Over each leg of a gantry, two girders are joined by a flat saddle plate and a pair of ties standing on it. No ties are possible where a column travels between the legs, so these joints must also keep the girders from twisting.

- The girders' inner faces are 500 mm apart, and the tie is welded to both and to the saddle.
- Its top carries an equipment cabinet or a rain lid, 250 mm above the saddle, held by M6 screws 200 mm either side of the bridge's centre line.
- Measured along the bridge from the leg's centre, the saddle's bolt washers reach 154 mm and its edge lies at 220 mm.
- Each girder brings up to 9 kN down into the joint, shared by two ties.
- Outdoors, 48 a year.

A tie that has to stand 250 mm high in a strip 66 mm wide is best made as a tall, narrow tube: 50 x 250 x 6 mm in S355, sawn square to 500 mm. Set flush with the saddle's edge, it leaves 16 mm beside the bolt washers.

Vertical load hardly matters. A tie's share of 4.5 kN over two walls of 250 x 6 mm is 1.5 MPa. The height is what counts, because it gives a 250 mm deep welded joint on each girder, and that depth holds the girders against twisting. A flat bar of the same height would do this too, but it would offer no seat for the cabinet.

The tube's narrow top face is that seat. Two M6 holes are tapped straight into it, 400 mm apart, and the 6 mm wall gives six turns of thread, so no nuts are needed inside a tube that will be closed by welding.

CAD program (FreeCAD, mm):

```python
"""End tie, drawn along z from one girder's inner face, its top toward +y: the saddle lies at y = -125 and the bridge's centre line at z = 250."""

import FreeCAD as App
import Part
from FreeCAD import Vector


def box(w, h, wall, r=None):
    return {"w": w, "h": h, "wall": wall, "r": r or 2 * wall}


def both(*sizes):
    return [side * size for size in sizes for side in (-1, 1)]


GIRDER = box(150, 450, 6, 40)
GIRDER_Y = 325
SLOT_Y = GIRDER_Y - GIRDER["w"] / 2
TIE = box(50, 250, 6)
TIE_SCREW_Y = 200
Y = Vector(0, 1, 0)


def rounded_bar(w, h, r, length):
    """A solid bar along z, its long edges rounded."""
    bar = Part.makeBox(w, h, length, Vector(-w / 2, -h / 2, 0))
    long_edges = [e for e in bar.Edges if abs(e.CenterOfMass.z - length / 2) < 1e-6]
    return bar.makeFillet(r, long_edges)


def sawn(section, length):
    """A length of stock along z."""
    w, h, wall, r = section["w"], section["h"], section["wall"], section["r"]
    outer = rounded_bar(w, h, r, length)
    inner = rounded_bar(w - 2 * wall, h - 2 * wall, r - wall, length)
    return outer.cut(inner)


tie = sawn(TIE, 2 * SLOT_Y)
for y in both(TIE_SCREW_Y):
    tie = tie.cut(Part.makeCylinder(6 / 2, TIE["wall"], Vector(0, TIE["h"] / 2, SLOT_Y + y), -Y))

result = tie
Part.show(result)
```
